- Fixes a stock display module behind a 3 mm control panel whose screw holes don't match the module's.
- Datum: the panel's rear face and the display's centre.
- Panel: 3 mm holes at ±17.25 across and ±16.25 up; screws come from the front and are undone for service.
- Module: board 35.4 × 33.5 × 1.6 mm. On its front is a glass 34.5 × 23 × 2.6 mm, centred, with a ribbon and the header's solder above and below it. The header's pins point to the rear.
- Room on the panel: 20.4 mm up from the centre and 21 mm down.
- No load beyond the module's own 8 g and the screws' pull. One needed a year.

Two hole patterns that disagree call for an adapter, and for one piece I print it, in black PLA, face down on the side that touches the panel.

It is a frame of 48 × 40 mm; the height fills nearly all the room there is. The board drops into a rebate from behind, with 0.2 mm of play a side, and seats 4.6 mm behind the panel. That depth does two things. It keeps the glass 2 mm clear of the panel, and it leaves room in front of the board for 4 mm heat-set M2.5 inserts, which stand repeated unscrewing better than threads in plastic. Their holes are 3.2 mm wide, 0.3 mm less than the inserts; in holes of the inserts' own 3.5 mm the knurls would have no plastic to melt into and could turn or pull out.

The frame and the board end flush at the rear. Two screws at ±20.5 mm, with wide washers that lap the board's edge, clamp it without using its own holes.

A 22 mm wide relief, 2 mm deep, clears the ribbon and the solder.

The model, in OpenSCAD:

```openscad
// Display bezel. Its face, z = 0, lies against the panel.

$fn = 96;

DISPLAY_PITCH = [34.5, 32.5];
DISPLAY_HOLES = [for (j = [-1, 1], i = [-1, 1]) [i * DISPLAY_PITCH[0] / 2, j * DISPLAY_PITCH[1] / 2]];
DISPLAY_BOARD = [35.4, 33.5];
DISPLAY_GLASS = [34.5, 23, 2.6];
BEZEL = [48, 40];
BEZEL_SEAT = 4.6;
BEZEL_RELIEF = [22, 2];
BEZEL_CLAMP_PITCH = 41;
SMALL_INSERT = [2.5, 3.5, 4];  // heat-set: thread, outside, length
SMALL_INSERT_HOLE = 3.2;  // narrower than the insert, so that its knurls melt into the wall
LEAD_IN = 0.8;
SLIDE_PLAY = 0.3;
SEAT_PLAY = 0.2;
PILOT_D = 1.9;
PCB_T = 1.6;

eps = 0.01;
depth = BEZEL_SEAT + PCB_T;
window = [DISPLAY_GLASS[0] + 2 * SEAT_PLAY, DISPLAY_GLASS[1] + 2 * SLIDE_PLAY];
pocket = [DISPLAY_BOARD[0] + 2 * SEAT_PLAY, DISPLAY_BOARD[1] + 2 * SEAT_PLAY];

// Places along x, centred.
function row(count, pitch) = [for (k = [0 : count - 1]) [(k - (count - 1) / 2) * pitch, 0]];

module rounded_rectangle(size, r) {
    offset(r) square([size[0] - 2 * r, size[1] - 2 * r], center = true);
}

// Cutter for a chamfer c around an opening in the face z = 0, with the material below.
module lead_in(size, c) {
    grow = 2 * (c + eps);
    translate([0, 0, -c])
        linear_extrude(c + eps, scale = [(size[0] + grow) / size[0], (size[1] + grow) / size[1]])
            square(size, center = true);
}

module countersunk_hole(r, sink_r, h) {
    translate([0, 0, -h]) cylinder(h = h + eps, r = r);
    translate([0, 0, -sink_r]) cylinder(h = sink_r + eps, r1 = 0, r2 = sink_r + eps);
}

// The wall around the board, below the seat.
module rim() {
    translate([0, 0, -depth - eps])
        linear_extrude(PCB_T + eps)
            difference() {
                square(BEZEL, center = true);
                square(pocket, center = true);
            }
}

difference() {
    translate([0, 0, -depth]) linear_extrude(depth) rounded_rectangle(BEZEL, 2);

    translate([0, 0, -depth - eps])
        linear_extrude(depth + 2 * eps) square(window, center = true);

    translate([0, 0, -depth - eps])
        linear_extrude(PCB_T + eps) square(pocket, center = true);

    // for the header's solder and the glass's ribbon
    translate([0, 0, -BEZEL_SEAT - eps])
        linear_extrude(BEZEL_RELIEF[1] + eps) square([BEZEL_RELIEF[0], pocket[1]], center = true);

    lead_in(window, LEAD_IN);
    translate([0, 0, -depth]) mirror([0, 0, 1]) lead_in(pocket, LEAD_IN / 2);

    // The insert holes open into the board's pocket but stop at the rim.
    difference() {
        for (p = DISPLAY_HOLES)
            translate(p)
                countersunk_hole(SMALL_INSERT_HOLE / 2, SMALL_INSERT[1] / 2 + SLIDE_PLAY, BEZEL_SEAT + eps);
        rim();
    }

    for (p = row(2, BEZEL_CLAMP_PITCH))
        translate([p[0], p[1], -depth - eps]) cylinder(h = depth + 2 * eps, d = PILOT_D);
}
```
